Floor of a 5.4 kg benchtop robot; its front-to-back axis stands on this plate. Datum: centre line x, casing front y = 0, plate top z = 0.

- Two guide rails, 9 wide, 175 long, x = ±62, from y = 12; M3 at y = 19.5, then every 40.
- Front beam, 99.94 wide, y 11.5-19.5: M3 from below at x = ±42.
- Motor bracket, 42 wide, y 183-190: M3 from below at ±17. Thrust 37 N.
- Sensor: M2 at (-32.75, 193), (-27.25, 193).
- Feet: M4 at (±73, 31), (±58, 213).
- Casing tabs underneath: M3 at (±82, 62), (±82, 128).
- Rear cover: M3 at (±48, 221), 0.4 out of place at worst.
- M4 heads above (±81.5, 153) are tightened from below.

A slide passes 1.5 above. Sample tubes overhead may drip. Room: x ±91 to y = 164, then ±77, narrowing from y = 200 to ±64 at 230; front corners cut 30° from (62.7, 3). 100 a year.

The two rails must be parallel and the motor must sit on their centre line, so one piece carries all the seats. I mill it from 6061, 5 mm thick, with seats and holes cut from above in one set-up.

A rib 1 mm high runs along the inner side of each rail. The fitter pushes the rail against it and tightens. The ribs still clear the slide by 0.5 mm. Their inner faces also centre the front beam, with 0.03 mm a side. Three small lands locate the motor bracket in the same way.

Between the rails a tray 3 mm deep, with R8 corners, catches drips and leaves a 2 mm floor. Rail, tab and sensor threads go right through. The foot screws are countersunk from the top. Two 8 mm holes let a key and the M4 heads through. The cover's holes are 4 mm for M3, which takes up its scatter.

The model, in CadQuery:

```python
"""Base plate. Each Y rail is pushed against a shoulder; the same ribs centre the front beam, and three lands the motor's bracket.

x and y are the brief's. z is measured up from the bench, so the plate's top, the brief's z = 0, is at z = 25 here.
"""

import math
import cadquery as cq

SIDES = (-1, 1)
SHEET = 3.04
THICK_SHEET = 4.76
HALF = 94.5
FRONT_HALF, CORNER_ANGLE = 63.5, 30
CORNER_Y = (HALF - FRONT_HALF) * math.tan(math.radians(CORNER_ANGLE))
BASE_Z, BASE_TOP, BASE_HALF, BASE_FRONT = 20, 25, 87.5, 5
BULK_Y = 160
BULK_BACK = BULK_Y + THICK_SHEET
SHELL_BACK = BULK_BACK + SHEET
FEET = [(s * x, y) for s in SIDES for x, y in ((73, 31), (58, 213))]
SHOULDER_H, SHOULDER_PLAY = 1, 0.03
COVER_Y, COVER_HALF, COVER_TAPER_Y, COVER_BACK_HALF, COVER_WALL = (SHELL_BACK + 0.2, 232), 79, 200, 66, 1.8
NEMA11 = 28.2
Y_RAIL_X = 62
Y_RAIL_Y = (12, 187)
RAIL_W, RAIL_PITCH = 9, 20  # MGN9H
YOKE_Y = (147, 177)
YOKE_END_Y = 159
Y_BRACKET_Y, Y_BRACKET_HALF, BEAM_Y, Y_SHOULDER_X, Y_SENSOR_X = (183, 190), 21, (11.5, 19.5), 50, -30
CLEARANCE = {3: 3.4, 4: 4.5}
WIDE_HOLE = 4  # for M3 into a printed piece, whose sizes scatter
COUNTERBORE = {4: 8}
COUNTERSUNK = 2.24  # ISO 10642: head over thread


def rail_holes(pitch, length):
    count = int((length - 10) // pitch) + 1
    return [(length - (count - 1) * pitch) / 2 + k * pitch for k in range(count)]


FLOOR_TAB_SCREWS = [(s * 82, y) for s in SIDES for y in (62, 128)]
BEAM_SCREWS = [(s * 42, sum(BEAM_Y) / 2) for s in SIDES]
COVER_FOOT_SCREWS = [(s * 48, 221) for s in SIDES]
Y_RAIL_SCREWS = [(s * Y_RAIL_X, Y_RAIL_Y[0] + y) for s in SIDES for y in rail_holes(RAIL_PITCH, Y_RAIL_Y[1] - Y_RAIL_Y[0])[::2]]
Y_BRACKET_SCREWS = [(s * 17, sum(Y_BRACKET_Y) / 2) for s in SIDES]
Y_SENSOR_SCREWS = [(Y_SENSOR_X + s * 5.5 / 2, 193) for s in SIDES]
LEG_SCREWS = [(s * 81.5, (YOKE_Y[0] + YOKE_END_Y) / 2) for s in SIDES]


def upright_at(x, y):
    """Picks the upright edges at a corner of the right half and at its mirror image."""
    return lambda e: math.hypot(abs(e.Center().x) - x, e.Center().y - y) < 0.01


def window(u, v, z, radius):
    """A block between three pairs of limits, with rounded upright edges."""
    return (
        cq.Workplane("XY", origin=(sum(u) / 2, sum(v) / 2, z[0]))
        .rect(u[1] - u[0], v[1] - v[0])
        .extrude(z[1] - z[0])
        .edges("|Z")
        .fillet(radius)
    )


inside, beside = COVER_HALF - COVER_WALL - 0.5, Y_BRACKET_HALF + SHOULDER_PLAY

# the right half's corners: x, y, radius
corners = [
    (FRONT_HALF - 3, BASE_FRONT, 4),
    (BASE_HALF, CORNER_Y + 3, 4),
    (BASE_HALF, BULK_BACK - 1.2, 2),
    (inside, BULK_BACK - 1.2, 3.5),
    (inside, COVER_TAPER_Y - 1, 4),
    (COVER_BACK_HALF - 3, COVER_Y[1] - COVER_WALL - 0.5, 4),
]
plate = (
    cq.Workplane("XY", origin=(0, 0, BASE_Z))
    .polyline([(x, y) for x, y, _ in corners] + [(-x, y) for x, y, _ in reversed(corners)])
    .close()
    .extrude(BASE_TOP - BASE_Z)
)
for x, y, radius in corners:
    plate = plate.edges("|Z").filter(upright_at(x, y)).fillet(radius)

# shoulders
shoulder_z = (BASE_TOP, BASE_TOP + SHOULDER_H)
shoulders = (
    window((Y_SHOULDER_X, Y_RAIL_X - RAIL_W / 2), (BEAM_Y[0], Y_RAIL_Y[1]), shoulder_z, 1)
    .union(window((beside, beside + 3), (Y_BRACKET_Y[1] - 4, Y_BRACKET_Y[1] + 2), shoulder_z, 1))
    .mirror("YZ", union=True)
    .union(window((-NEMA11 / 4, NEMA11 / 4), (Y_BRACKET_Y[0] - 4, Y_BRACKET_Y[0]), shoulder_z, 1))
)
plate = plate.union(shoulders)

# a drip tray under the tubes
plate = plate.cut(window((-47, 47), (26, 174), (BASE_TOP - 3, BASE_TOP), 8))

top = cq.Workplane("XY", origin=(0, 0, BASE_TOP))
plate = plate.copyWorkplane(top).pushPoints(FEET).cskHole(CLEARANCE[4], COUNTERSUNK * 4, 90)
for points, d in (
    (BEAM_SCREWS + Y_BRACKET_SCREWS, CLEARANCE[3]),
    (COVER_FOOT_SCREWS, WIDE_HOLE),
    (LEG_SCREWS, COUNTERBORE[4]),  # the leg screws go in through these
    (FLOOR_TAB_SCREWS + Y_RAIL_SCREWS, 3),
    (Y_SENSOR_SCREWS, 2),
):
    plate = plate.copyWorkplane(top).pushPoints(points).hole(d)

result = plate
```
